- Carries and drives a scrubbing brush that is changed by hand, unseen, from below.
- Depths run down from the shoulder of the motor shaft, mm.
- Shaft: 14 in diameter, ends 30 below the shoulder, with an M6 thread in its end. Feather key 5 × 5 × 20, centred 13 down. An end washer of 20 is available.
- Brush: its top lies 19 down, its bore is 40.4. A steel ring in its top, 46 to 82 in diameter, has three 10.3 holes on a 64 circle.
- Drive is by three bought cone-headed pins with M6 × 10 threads; their heads are 10 in diameter and 7 long. Three magnets, 12 × 3, hold the brush.
- Heads of the motor's screws hang 1.7 above the shoulder.
- 9 N m rated, 18 N m peak, 180 rpm, in dirty water.
- Needed: 2,000 a year.

Someone pushing a brush up from below can't see the pins, so the hub must centre it first. A 40 mm spigot reaches 12 mm below the seat, and its lower 3 mm is a cone, whose 34 mm end enters the 40.4 mm bore from up to 3 mm off centre. An 8 mm cone would catch the brush from further out, but it wouldn't centre it in time: the pins reach 7 mm below the seat and the full 40 mm would reach only 4 mm. Where the brush meets the pins such a cone is 34 mm across, so the brush could still lie over 3 mm off centre. The 3 mm cone leaves 9 mm of full spigot, 2 mm more than the pins. The brush then slides up, turns until its holes find the pins, and is caught by the magnets.

Most of the part is round, so it is turned from 6061 bar, broached for the key, drilled, tapped and anodised against the wet. At 18 N m the key presses with 18 / 0.007 = 2,570 N on about 30 mm², or 86 MPa, which this alloy carries. Each pin takes 18 / (3 × 0.032) = 188 N.

The flange is 84 mm across to cover the steel ring, and 10 mm thick so the M6 × 10 pins thread through all of it. The magnets sit between the pins in pockets 3 mm deep, flush with the seat. The hub ends 1 mm beyond the shaft, so the end washer clamps it against the shoulder.

The part in build123d (millimetres):

```python
"""Brush hub. Three pins drive the brush and three magnets hold it up. z rises, and the motor shaft's shoulder lies at z = 65."""

import math
from build123d import *

BRUSH_TOP = 46
SHAFT_D = 14
KEYWAY = (5.05, SHAFT_D / 2 + 2.3)
HUB_D, HUB_BOSS_D, HUB_PILOT_D, HUB_PCD, HUB_ZS = 84, 30, 40, 64, (34, BRUSH_TOP, 56, 65)
HUB_CONE = 3  # leads the brush on; the full spigot above it reaches 2 below the pins
MAGNET_SIZE = (12, 3)
DOWN = (Align.CENTER, Align.CENTER, Align.MAX)
Z = Vector(0, 0, 1)


def block(x0, x1, y0, y1, z0, z1):
    return Solid.make_box(x1 - x0, y1 - y0, z1 - z0, Plane((x0, y0, z0)))


def at(point, way=Z):
    """A place at the point whose own z looks the given way."""
    return Plane(origin=point, z_dir=way).location


def circle_of(count, diameter, start=0):
    turns = [math.radians(start + 360 * k / count) for k in range(count)]
    return [(diameter / 2 * math.cos(t), diameter / 2 * math.sin(t)) for t in turns]


def drill(places, diameter, depth, above=0.0):
    """Holes in the part being built: from each place down its own z."""
    with Locations(*[place * Pos(0, 0, above) for place in places]):
        Cylinder(diameter / 2, depth + above, align=DOWN, mode=Mode.SUBTRACT)


def turn(outline, mode=Mode.ADD):
    """Revolves an outline of (radius, z) about Z, in the part being built."""
    revolve(Face(Wire.make_polygon([(r, 0, z) for r, z in outline])), Axis.Z, mode=mode)


(low, seat, disc, top), bore, pilot = HUB_ZS, SHAFT_D / 2, HUB_PILOT_D / 2
with BuildPart() as hub:
    turn([(bore, low), (pilot - HUB_CONE, low), (pilot, low + HUB_CONE), (pilot, seat), (HUB_D / 2, seat), (HUB_D / 2, disc), (HUB_BOSS_D / 2, disc), (HUB_BOSS_D / 2, top), (bore, top)])
    add(block(0, KEYWAY[1], -KEYWAY[0] / 2, KEYWAY[0] / 2, low, top), mode=Mode.SUBTRACT)
    drill([at((x, y, seat), -Z) for x, y in circle_of(3, HUB_PCD)], 6, disc - seat)
    drill([at((x, y, seat), -Z) for x, y in circle_of(3, HUB_PCD, 60)], MAGNET_SIZE[0] + 0.1, MAGNET_SIZE[1])

result = hub.part
```
